A marker tray hangs on the front of a whiteboard's bottom rail, carried at its ends. This piece closes and carries the right end.

Heights are from the rail's lower edge, depths from its front face:

- The tray is a 1.5 mm plastic section. A rear upstand, 1.65 mm off the rail, reaches 16.3 mm high. The floor is centred 9 mm high and runs flat to 32 mm deep, then rises 8.5 mm to a front lip 65 mm deep.
- The rail's front wall is 1.5 mm thick, and flat from 3 mm up.
- A 3.5 × 13 mm tapping screw comes through that wall from behind, 7 mm high and 4 mm beyond the tray's end.
- Markers must not roll out at the end.
- Worst load: 5 N on the front lip, all at this end.
- Needed: 30,000 a year.

The load is small but sits far out: 5 N at 67 mm tries to turn the piece off the rail with 0.34 N·m. The rail's flat begins 4 mm below the screw, so the screw is pulled with about 85 N. An 8 mm square boss, 15 mm long, takes 11.5 mm of the screw, point included. The hole is 2.9 mm wide at its mouth and drafted.

The tray's end enters a sleeve 5.5 mm deep that follows its section. The slot leaves 0.15 mm on each side of the tray's wall for glue. The sleeve's 1.5 mm back wall rests on the rail.

A 2.5 mm end wall joins sleeve and boss and rises above the tray's floor, which keeps markers in. The boss's outer edges are rounded 3 mm.

ABS is tough enough and glues well. The mould opens along the tray, and one side core forms the screw hole, which lies across that direction.

The model, in CadQuery:

```python
"""Right tray cap. A sleeve for the tray's end, on a bracket wall with a boss that is screwed to the rail's front.

X runs up from the rail's lower edge. Y runs toward the back from the middle of the rail's thickness,
so the rail's front face is at Y = -10. Z runs along the tray, inward from its right end.
"""

import math

import cadquery as cq

DRAFT, FINE_DRAFT, BORE_DRAFT = 1, 0.75, 0.6
RAIL_T = 20
SCREW_L = 13
SCREW_PILOT = 2.7
TRAY_WALL = 1.5
TRAY_FLOOR = 9
TRAY_FLAT = 42
TRAY_OUT = 75
TRAY_RISE = 8.5
TRAY_LIP = 3
TRAY_RADII = (2.8, 12, 3)
CAP_L, CAP_END, CAP_WALL, CAP_PLAY = 8, 2.5, 1.5, 0.15
UPSTAND = 6.5
CAP_FOOT = 2
CAP_BOSS_D = 8
CAP_BOSS_L = 15
TRAY_SCREW_AT = 7
UPSTAND_AT = RAIL_T / 2 + CAP_WALL + CAP_PLAY + TRAY_WALL / 2


def shelf(width=TRAY_WALL):
    """The tray's section: an upstand at the rail, a floor, a slope and a front lip."""
    slope = TRAY_FLOOR + TRAY_RISE
    angle = math.atan2(TRAY_RISE, TRAY_OUT - TRAY_FLAT)
    dx, dy = math.sin(angle), -math.cos(angle)
    # distances from the corners to the ends of their arcs
    a = TRAY_RADII[0]
    b = TRAY_RADII[1] * math.tan(angle / 2)
    c = TRAY_RADII[2] * math.tan((math.pi / 2 - angle) / 2)
    return (
        cq.Workplane("XY")
        .moveTo(TRAY_FLOOR + UPSTAND, -UPSTAND_AT)
        .lineTo(TRAY_FLOOR + a, -UPSTAND_AT)
        .tangentArcPoint((TRAY_FLOOR, -UPSTAND_AT - a), relative=False)
        .lineTo(TRAY_FLOOR, -TRAY_FLAT + b)
        .tangentArcPoint((TRAY_FLOOR + b * dx, -TRAY_FLAT + b * dy), relative=False)
        .lineTo(slope - c * dx, -TRAY_OUT - c * dy)
        .tangentArcPoint((slope + c, -TRAY_OUT), relative=False)
        .lineTo(slope + TRAY_LIP, -TRAY_OUT)
        .wire()
        .offset2D(width / 2)
    )


def cap_pilot():
    """The cored hole for a tray screw."""
    return (
        cq.Workplane("XZ", origin=(TRAY_SCREW_AT, -RAIL_T / 2, -CAP_BOSS_D / 2))
        .circle(SCREW_PILOT / 2 + 0.1)
        .extrude(SCREW_L, taper=BORE_DRAFT)
    )


slot, front, wall_top = TRAY_WALL + 2 * CAP_PLAY, -RAIL_T / 2, TRAY_FLOOR + UPSTAND
sleeve_width = slot + 2 * CAP_WALL

sleeve = (
    shelf(sleeve_width)
    .extrude(CAP_L - CAP_END, taper=FINE_DRAFT)
    .cut(shelf(slot).extrude(CAP_L - CAP_END, taper=-FINE_DRAFT))
)

# low end wall
wall = (
    cq.Workplane("XY")
    .polyline([
        (CAP_FOOT, front),
        (CAP_FOOT, front - CAP_BOSS_L),
        (TRAY_FLOOR, -TRAY_FLAT),
        (wall_top, 7 - TRAY_OUT),
        (wall_top, front),
    ])
    .close()
    .extrude(-CAP_END)
    .union(shelf(sleeve_width).extrude(-CAP_END))
)

# boss
boss_foot = CAP_BOSS_D / 2 - CAP_BOSS_D * math.tan(math.radians(DRAFT))
boss = (
    cq.Workplane("XZ", origin=(TRAY_SCREW_AT, front, 0))
    .polyline([
        (-CAP_BOSS_D / 2, 0),
        (-boss_foot, -CAP_BOSS_D),
        (boss_foot, -CAP_BOSS_D),
        (CAP_BOSS_D / 2, 0),
    ])
    .close()
    .extrude(CAP_BOSS_L)
    .edges("|Y")
    .edges("<Z")
    .fillet(3)
)

result = sleeve.union(wall).union(boss).cut(cap_pilot())
```
